This is the visible outer half of a toy robot's left arm, which a collector turns about the shoulder by hand against 2 to 5 N mm of friction. Put the datum where the shoulder axis meets the arm's inner face; x runs to the rear, y up, z away from the body. A shallow tray, 1.5 deep with its outer face at z 0, closes the arm from the body's side; its rim goes round the outside of this part with 0.1 play, and this part's edge rests in the tray's corner at z 0.45. The shoulder pivot's end stands 1.3 into the arm. A flat claw, its neck 7 wide and lying from z 1.5 to 2.5, leaves at the wrist, at x −6.8, y −34.2, pointing 30 degrees forward of straight down. When the robot is wound with the arm swung aside, the key's bow turns at z 8.5. 20,000 a year, painted.

A deep, rounded shape without seams means drawing: 0.25 mm DC01, drawn, restruck and trimmed, then tinned and painted.

The shoulder pad is 14.5 mm wide and its top stands at z 7.5, which leaves 1 mm under the turning key. Below it the arm is 11.6 wide with its top at z 6.3, and thins toward the wrist. The elbow lies 22.5 mm below the shoulder and bends 30 degrees, to meet the claw's direction. The outer edges are rounded to 2.2 mm, which suits the draw and the hand.

Trimming leaves four tabs 2.5 mm wide, two on the upper arm and two on the forearm. They are folded inward over the tray. It also cuts a notch 7.2 mm wide at the wrist, up to z 2.5, so the claw's neck comes out with 0.1 mm at each side.

The model, in CadQuery:

```python
"""Left arm shell."""

from math import atan2, copysign, cos, degrees, radians, sin, tan
import cadquery as cq

TIN = 0.25
CORNER = 0.2  # inside radius of flanges and tabs
TAB_W = 2.5
TAB_L = 2
PAD_W, PAD_TOP, PAD_END, PAD_T, PAD_R = 14.5, 6.5, 0.5, 7.5, 3
PAD_RUN_OUT, PAD_BLEND, PAD_SLOPE, PAD_SLOPE_R = 2.5, 2, 5, 8  # how the pad runs into the arm, in outline and in height
ARM_W, ARM_T, WRIST_T, ARM_EDGE = 11.6, 6.3, 5.3, 2.2
UPPER_ARM, FOREARM, ELBOW = 22.5, 13.5, 30
ELBOW_R, CROOK_R, CUFF_R, TAPER_R = 7, 3, 2.8, 20
LID_RIM = 1.5
LID_SEAT = 0.45
ARM_TAB_Y, WRIST_TAB = -6.5, 7
CLAW_T = 1
CLAW_NECK = 7
CLAW_NOTCH = CLAW_NECK + 0.2


def polar(r, angle):
    return cq.Vector(r * cos(radians(angle)), r * sin(radians(angle)))


def bearing(v):
    return degrees(atan2(v.y, v.x))


WRIST = cq.Location((0, -UPPER_ARM, 0), (0, 0, 1), -ELBOW) * cq.Location((0, -FOREARM, 0))
SIDES = (-1, 1)


def turning(a, b, c):
    return (bearing(c - b) - bearing(b - a) + 180) % 360 - 180


def rounded(outline, corners, inset=0):
    """An outline through (x, y, radius) corners, anticlockwise, moved inward by inset."""
    points = [cq.Vector(x, y) for x, y, _ in corners]
    for i, (_, _, r) in enumerate(corners):
        a, b, c = points[i - 1], points[i], points[(i + 1) % len(points)]
        way, turn = bearing(b - a), turning(a, b, c)
        square = copysign(90, turn)
        left = max(r - inset * square / 90, 0)
        b = b + polar(inset / cos(radians(turn / 2)), way + turn / 2 + 90)
        start = b - polar(left * tan(radians(abs(turn)) / 2), way)
        centre = start + polar(left, way + square)
        outline = outline.lineTo(start.x, start.y) if i else outline.moveTo(start.x, start.y)
        if left > 1e-6:
            middle, end = (centre + polar(left, way + f * turn - square) for f in (0.5, 1))
            outline = outline.threePointArc((middle.x, middle.y), (end.x, end.y))
    return outline.close()


def both_halves(half):
    """Corners of the right half, from the bottom up, and their mirror images."""
    return [*half, *((-x, y, r) for x, y, r in reversed(half) if x)]


def arm_corners():
    half, pad, crook = ARM_W / 2, PAD_W / 2, ARM_W / 2 * tan(radians(ELBOW / 2))
    front, rear = ((WRIST * cq.Location((side * half, 0, 0))).toTuple()[0] for side in SIDES)
    shoulder = both_halves([(half, PAD_END - PAD_RUN_OUT, PAD_BLEND), (pad, PAD_END, PAD_R), (pad, PAD_TOP, PAD_R)])
    return [(front[0], front[1], CUFF_R), (rear[0], rear[1], CUFF_R), (half, -UPPER_ARM - crook, ELBOW_R), *shoulder,
            (-half, -UPPER_ARM + crook, CROOK_R)]


def arm_form(inset=0, rim=LID_SEAT):
    reach = UPPER_ARM + 2 * FOREARM
    crown = [(-reach, rim - PAD_T, 0), (2 * PAD_TOP, rim - PAD_T, 0), (2 * PAD_TOP, PAD_T, 0), (PAD_END, PAD_T, PAD_SLOPE_R),
             (PAD_END - PAD_SLOPE, ARM_T, PAD_SLOPE_R), (-UPPER_ARM, ARM_T, TAPER_R), (-reach, 2 * WRIST_T - ARM_T, 0)]
    form = (
        rounded(cq.Workplane("XY", origin=(0, 0, rim)), arm_corners(), inset)
        .extrude(2 * PAD_T - rim)
        .intersect(rounded(cq.Workplane("YZ"), crown, inset).extrude(reach, both=True))
    )
    top = [e for f in form.faces().vals() if f.normalAt().z > 0.5 for e in f.Edges()]
    edges = [e for e in top if sum(e.isSame(g) for g in top) == 1]
    return form.newObject(edges).fillet(ARM_EDGE - inset)


def arm_tabs(through, width=TAB_W, length=TAB_L, t=TIN):
    """A pair of tabs that stand out of the walls' edges, pass a sheet, and are folded inward behind it."""
    return (
        cq.Workplane(cq.Plane(origin=((ARM_W - t) / 2, 0, LID_SEAT), xDir=(0, 0, -1), normal=(0, 1, 0)))
        .moveTo(0, -t / 2)
        .lineTo(through - CORNER, -t / 2)
        .tangentArcPoint((through + t, t / 2 + CORNER), relative=False)
        .lineTo(through + t, length)
        .lineTo(through, length)
        .lineTo(through, t / 2 + CORNER)
        .tangentArcPoint((through - CORNER, t / 2), relative=False)
        .lineTo(0, t / 2)
        .close()
        .extrude(width / 2, both=True)
        .mirror("YZ", union=True)
    )


outside, inside = arm_form(), arm_form(TIN, 0)
notch = cq.Workplane("XY").box(CLAW_NOTCH, 2, 2 * (LID_RIM + CLAW_T))
shell = outside.cut(inside).cut(cq.Workplane(obj=notch.val().moved(WRIST)))

tabs = arm_tabs(LID_SEAT)
for place in (cq.Location((0, ARM_TAB_Y, 0)), WRIST * cq.Location((0, WRIST_TAB, 0))):
    shell = shell.union(cq.Workplane(obj=tabs.val().moved(place)))

result = shell
```
